Slack in a tape feeder's peeled film is sensed by a swinging lever, 4,000 a year, whose roller the film rounds by about a quarter turn, pulling it forward and down with up to 5 N in each strand. From the pivot's axis (x toward the pick end, y up, z from the feeder's back plane), bores of 2.2 mm for the pivot lie in the frame up to z 2.9 and in the handle from z 10.5, and the roller, 15 mm across and 9.9 mm long from z 4.05, belongs at (-7, -15.5) when slack. The handle's wall at x -16 stops the slack lever and has an opening up to z 4.4 whose sill at y -7.3 stops it after 12°, a 4 mm spring of 0.16 N/mm and 18.5 mm free length pushes up at x -20.5, z 6.7 from y -12, a light gate with its beam at (-31.1, -1.5) and its slot at z 4.5 to 7.1 must clear near 7°, and z 15 is the limit.

The lever has to hold a roller at both ends, take a spring and move a flag, all at different depths. One piece of 0.8 mm stainless 304, laser-cut and bent, does this.

The back arm lies at z 3.0 to 3.8, just in front of the frame's bore. A bridge 16 mm high joins it to a front cheek that ends at z 15. This fork supports the roller's pin on both sides against 5 x √2 = 7 N. Its two holes are reamed in line after bending. The 2 mm pivot pin is welded into the arm and turns in frame and handle. The bridge also serves as the stop for slack film.

A slim tail passes the handle's wall. A tab 4.6 mm wide covers the spring, which gives 0.16 x 5.3 x 20.5 = 17 N·mm when slack.

The flag stands 31.6 mm behind the pivot, with its top edge 3.7 mm above the beam. It clears at asin(3.7 / 31.6) = 6.7°. It reaches to z 6.4, well into the slot but 0.7 mm off its floor.

CAD program (OpenSCAD, mm):

```openscad
// Tension lever. A fork for the tension roller; its tail has a tab for the spring and a flag for the light gate.

$fn = 96;
eps = 0.01;

WIDTH = 15;
PRESS = 0.02;
AXLE = [0, 0];
TENSION = [-152.5, 30.5];
TENSION_T = 0.8;
TENSION_W = 3;
TENSION_ROLLER = [-7, -15.5];
TENSION_PIN_D = 2;
TENSION_BRIDGE = -16;
TENSION_BRIDGE_V = [-22, -6];
TENSION_TAIL = -32;
TENSION_TAIL_V = [-3.4, 2.2];
// Outlines are lists of [x, y, corner radius]
TENSION_CHEEK = [[-14.4, -4, 1], [6, -4, 2], [6, -22.5, 6], [-5, -25.5, 10], [-14.4, -25.5, 3]];
TENSION_ARM = [
    [-30.4, TENSION_TAIL_V[1]], [-27.5, TENSION_TAIL_V[1], 1], [-25.5, 0.4, 1], [-3.5, 0.4, 1],
    [-2, 2.4, 1.5], [2.4, 2.4, 2.2], [2.4, -20, 3], [-14.4, -24, 1],
    [-14.4, TENSION_TAIL_V[0], 1], [-30.4, TENSION_TAIL_V[0]]
];
TENSION_SPRING_X = -173;
TENSION_SPRING_V = [18.5, 31.7];
TENSION_SPRING_W = 6.7;
TENSION_SPRING_ROOM = 2.3;
FLAG_W = 6.4;

function polar(r, angle, about = [0, 0]) =
    [about[0] + r * cos(angle), about[1] + r * sin(angle)];

function heading(a, b) = atan2(b[1] - a[1], b[0] - a[0]);

// The turn from one heading to the next, positive to the left
function turning(come, go) = (go - come + 540) % 360 - 180;

// The section of sheet bent along a middle line, with one inside radius.
function bent(line, thickness, radius) =
    let (last = len(line) - 1)
    [for (side = [1, -1], i = [0 : last])
        let (
            k = side > 0 ? i : last - i,
            from = max(k, 1),
            to = min(k, last - 1),
            come = heading(line[from - 1], line[from]),
            go = heading(line[to], line[to + 1]),
            turn = turning(come, go),
            p = polar(side * thickness / 2 / cos(turn / 2), come + turn / 2 + 90, line[k])
        )
        [p[0], p[1], turn == 0 ? 0 : turn * side > 0 ? radius : radius + thickness]];

// The points of one corner: an arc of radius p[2], or the corner itself
function corner(before, p, after) =
    let (
        r = len(p) > 2 ? p[2] : 0,
        come = heading(before, p),
        turn = turning(come, heading(p, after)),
        side = sign(turn),
        centre = polar(r / cos(turn / 2), come + turn / 2 + 90 * side, p),
        steps = max(2, ceil($fn * abs(turn) / 360))
    )
    r == 0 ? [[p[0], p[1]]]
           : [for (i = [0 : steps]) polar(r, come - 90 * side + turn * i / steps, centre)];

module profile(outline) {
    n = len(outline);
    polygon([for (k = [0 : n - 1])
        each corner(outline[(k + n - 1) % n], outline[k], outline[(k + 1) % n])]);
}

// An outline extruded from level w0 to w1.
module pad(outline, w0, w1) {
    translate([0, 0, w0])
        linear_extrude(w1 - w0)
            profile(outline);
}

module holes(places, d, w0, w1) {
    for (p = places)
        translate([p[0], p[1], w0])
            cylinder(d = d, h = w1 - w0);
}

t = TENSION_T;
back = TENSION_W + t / 2;
front = WIDTH - t / 2;
bridge = TENSION_BRIDGE + t / 2;
tail = TENSION_TAIL + t / 2;
x = TENSION_SPRING_X - TENSION[0];
seat = TENSION_SPRING_V[1] + t / 2 - TENSION[1];

module lever() {
    difference() {
        union() {
            pad(TENSION_ARM, TENSION_W, TENSION_W + t);
            pad(TENSION_CHEEK, WIDTH - t, WIDTH);
            rotate([90, 0, 0]) {
                pad(bent([[bridge + 3, back], [bridge, back], [bridge, front], [bridge + 3, front]], t, t),
                    -TENSION_BRIDGE_V[1], -TENSION_BRIDGE_V[0]);
                pad(bent([[tail + 3, back], [tail, back], [tail, FLAG_W]], t, t),
                    -TENSION_TAIL_V[1], -TENSION_TAIL_V[0]);
            }
            rotate([90, 0, 90])
                pad(bent([[seat - 3, back], [seat, back], [seat, TENSION_SPRING_W + TENSION_SPRING_ROOM]], t, t),
                    x - TENSION_SPRING_ROOM, x + TENSION_SPRING_ROOM);
        }
        holes([AXLE, TENSION_ROLLER], TENSION_PIN_D - PRESS, 0, WIDTH + eps);
    }
}

lever();
```
